This part closes the front of a robotic thumb's swing drive, and students should see the gears turn through it. The thumb swings 90° about an axis that lies in the flat face of the palm's front frame; the frame encloses the back half of everything on that axis, and the cover the front half. Measured down the axis from a datum on it, a barrel 18.4 mm across runs from 17, where wider parts of the thumb end, to 33, gear teeth 19.2 across run from 33.6 to 39.4, and a stop lug sweeps out to a radius of 11.7 between 29 and 33. A sensor 11 mm square and 2.1 thick lies from 40.8 to 42.9. Its three legs stand out 2 mm to the right, seen from the front, and reach 3.1 mm in front of the axis; their wires run down beside the boss into the frame. The frame's bearing seat, a 10.4 mm round boss, follows to 46.9; its bearing slides out downward unless something shuts it in. Pilot holes of 1.7 mm lie in the frame's face at 26.2 down, 12.8 to each side. No load beyond knocks; 20 needed yearly.

The gears must be visible, so the cover is printed in clear resin, inner side up, so that the hollow needs no supports. Nylon powder would come out opaque. The resin too comes off the printer cloudy, so the front and the hollow round the teeth are sanded and given clear lacquer.

It is a block 13.5 mm high over the frame's face, hollowed along the axis. The hollow is 19.4 mm across round the barrel and 20.4 round the teeth, 0.5 and 0.6 mm clear a side. A wider band, 23.8 mm across, lets the lug sweep past with 0.2 mm to spare; 1.6 mm of wall remains in front of it.

At the lower end the hollow fits the bearing boss with 0.1 mm a side. That places the cover sideways without dowels; the screws, with 0.1 mm a side in their holes, place it along the axis and keep it straight. The wall beyond the boss keeps the bearing in.

Two thread-forming screws go through 4 mm of resin, with their heads sunk in 4.4 mm bores. The front edges are rounded to 2.5 mm, since hands and objects touch them.

The part in FreeCAD (millimetres):

```python
"""Gear cover, drawn in its place on the palm.

The brief's datum is at (-18.2, 85.3, 15). Down the axis is toward -y, turned 4 degrees toward +x.
The front is +z, so the part is turned over for printing.
"""

import FreeCAD as App
import Part
from FreeCAD import Vector

PLAY = 0.25  # a side, between printed pieces that slide
TAPPER_CLEAR = 2.4
TAPPER_HEAD = 4.6
POT_THICK = 2.1
POT, POT_FLOAT = 11, 0.15  # Alps RDC50; a case may follow its pivot's play, so that it carries no load
NECK = (21, 14, 4)
NECK_TOP = 36
COVER_BACK = -16.5
CRADLE_TOP = 15
GEAR_COVER_TOP = COVER_BACK + 45
THUMB_EDGE = [(-45.3, 134.5), (-46.2, 123), (-46.5, 111), (-44, 96), (-39.1, 76), (-33.2, 56), (-30.6, 43.5)]
WRIST_LEFT = [(-30.6, 43.5), (-28.6, 39.4), (-23, 37.1), (-NECK[0] / 2, NECK_TOP)]
THUMB_AT = (-18.2, 85.3)
THUMB_LEAN = 4
BARREL = 18.4
SWING_LUG, SWING_LUG_SPAN = (-3.4, -0.4, 11.2), (-33, -29)  # from x, to x, reach: it lands on the front frame 2 degrees past the swing's end
GEAR_SPAN = (-39.4, -33.6)
SWING_POT = -42.9
LOWER_BEARING = -46.9
PILLOW = 10.4
PILLOW_PLAY = 0.1
PILLOW_GATE = 2.5  # to this height over the frame's face, the recess for the bearing boss is open to the room of the sensor's legs
CRADLE_OUT = 16.3
CRADLE_STEP = -17.5
GEAR_COVER_SCREWS, GEAR_COVER_SEAT = [(-12.8, -26.2), (12.8, -26.2)], 19
TUNNEL = (9.8, 14.6)


def put(origin, angle=0, level=0):
    return App.Placement(Vector(*origin, level), App.Rotation(Vector(0, 0, 1), angle))


def block(x0, x1, y0, y1, start, end, on):
    low = min(start, end)
    return Part.makeBox(x1 - x0, y1 - y0, abs(end - start), Vector(x0, y0, low)).transformed(on.toMatrix())


def disc(diameter, start, end, on, centre=(0, 0)):
    low = min(start, end)
    return Part.makeCylinder(diameter / 2, abs(end - start), Vector(*centre, low)).transformed(on.toMatrix())


def spline(points):
    curve = Part.BSplineCurve()
    curve.interpolate([Vector(x, y, CRADLE_TOP) for x, y in points])
    return curve.toShape()


def upright(x=0.0, y=0.0, level=0.0, angle=0.0):
    """The plane square to a line that lies flat through (x, y) and is turned by angle from +y; its own y points to -z."""
    return put((x, y), angle, level) * App.Placement(Vector(0, 0, 0), App.Rotation(Vector(1, 0, 0), -90))


THUMB_PLAN = put(THUMB_AT, THUMB_LEAN)
SWING_AXIS = upright(*THUMB_AT, CRADLE_TOP, THUMB_LEAN)


def palm_outline():
    """The palm's lower thumb side, closed by straight lines outside the cover."""
    corners = [THUMB_EDGE[0], (NECK[0] / 2, THUMB_EDGE[0][1]), (NECK[0] / 2, NECK_TOP), WRIST_LEFT[-1]]
    sides = Part.makePolygon([Vector(x, y, CRADLE_TOP) for x, y in corners])
    return Part.Face(Part.Wire([spline(WRIST_LEFT[::-1]), spline(THUMB_EDGE[::-1])] + sides.Edges))


def cradle_room():
    """The bed of the thumb housing, its gear and its sensor: half in the front frame, half in the gear cover."""
    side = POT / 2 + POT_FLOAT
    pot_end = SWING_POT + POT_THICK + 0.2
    return [
        disc(BARREL + 1, CRADLE_STEP + 1, GEAR_SPAN[1], SWING_AXIS),
        disc(20.4, GEAR_SPAN[1] + 0.5, pot_end, SWING_AXIS),
        block(-side, side, -side, side, SWING_POT - 0.1, pot_end, SWING_AXIS),
        block(side - 0.1, TUNNEL[0] + 0.8, -3.6, side + 1, LOWER_BEARING - 0.5, pot_end, SWING_AXIS),  # the sensor's legs and wires
        disc(5.6, SWING_POT, LOWER_BEARING - 5, SWING_AXIS),
    ]


cover = palm_outline().extrude(Vector(0, 0, GEAR_COVER_TOP - CRADLE_TOP))
cover = cover.common(block(-40, CRADLE_OUT, -60, CRADLE_STEP, 0, GEAR_COVER_TOP + 5, THUMB_PLAN)).Solids[0]

# the upright edge where the thumb's side meets the step
middle = (CRADLE_TOP + GEAR_COVER_TOP) / 2
uprights = [e for e in cover.Edges if abs(e.CenterOfMass.z - middle) < 0.01]
uprights.sort(key=lambda e: e.CenterOfMass.y)
cover = cover.makeFillet(3, [uprights[-2]])
cover = cover.makeFillet(2.5, [e for e in cover.Edges if e.CenterOfMass.z > GEAR_COVER_TOP - 0.01])

pockets = cradle_room()
# the bearing's seat pilots the cover, whose end wall shuts the bearing in
pockets.append(disc(PILLOW + 2 * PILLOW_PLAY, LOWER_BEARING - PLAY, SWING_POT, SWING_AXIS))
pockets.append(block(0, TUNNEL[0], -PILLOW_GATE, 0, LOWER_BEARING - PLAY, SWING_POT, SWING_AXIS))
pockets.append(disc(2 * (SWING_LUG[2] + 0.7), SWING_LUG_SPAN[0] - 0.5, SWING_LUG_SPAN[1] + 0.4, SWING_AXIS))
for screw in GEAR_COVER_SCREWS:
    pockets.append(disc(TAPPER_CLEAR, CRADLE_TOP, GEAR_COVER_SEAT, THUMB_PLAN, screw))
    pockets.append(disc(TAPPER_HEAD - 0.2, GEAR_COVER_SEAT, GEAR_COVER_TOP, THUMB_PLAN, screw))
for pocket in pockets:
    cover = cover.cut(pocket)

result = cover.removeSplitter()
Part.show(result)
```
